- Lines the ceiling of a grocery locker in a delivery robot, so that goods and hands meet no metal.
- Heights are down from the aluminium ceiling; widths are from the robot's middle.
- Ten M4 screws with their nuts stand up to 4 mm out of the ceiling.
- Front and rear wall linings face each other 348 mm apart. The right lining's face is at 241 mm, the left frame's at 262.
- The doorway's upper edge is 30 mm down; nothing may hang below it.
- Seams get food-grade sealant. The locker is wiped out often, and may be damp.
- No load but a knock from a crate.
- 50 a year.

The screw ends set the least thickness, and the doorway the greatest. A 15 mm sheet covers the 4 mm ends with 11 to spare, and its face stays 15 mm above the doorway's edge, so a crate that clears the door clears the ceiling.

Expanded polypropylene has closed cells, takes up no water, wipes clean, and yields where nuts and screw ends press into it. So the piece needs no pockets that would have to match ten positions. It is bonded up flat.

In plan it fills the space between its neighbours exactly, 503 x 348 mm, because the sealant wants narrow, even seams. That leaves a plain rectangle with square corners, cut from sheet.

The part in FreeCAD (millimetres):

```python
"""Ceiling liner.

x is to the robot's left from its middle, y rearward from the rear axle. z is up from the face toward the goods; the face at z = 15 is bonded to the ceiling.
"""

import FreeCAD as App
import Part
from FreeCAD import Vector

FRAME_X = 262
FRONT_WALL = -458
REAR_WALL = -70
LINER = 15
WALL_LINER = 20

LINER_X = FRAME_X - 6  # the back of the right lining, from the robot's middle; its face lies LINER further in
LINER_YS = (FRONT_WALL + WALL_LINER, REAR_WALL - WALL_LINER)
t = LINER

result = Part.makeBox(
    FRAME_X - (LINER - LINER_X),
    LINER_YS[1] - LINER_YS[0],
    t,
    Vector(LINER - LINER_X, LINER_YS[0], 0),
)
Part.show(result)
```
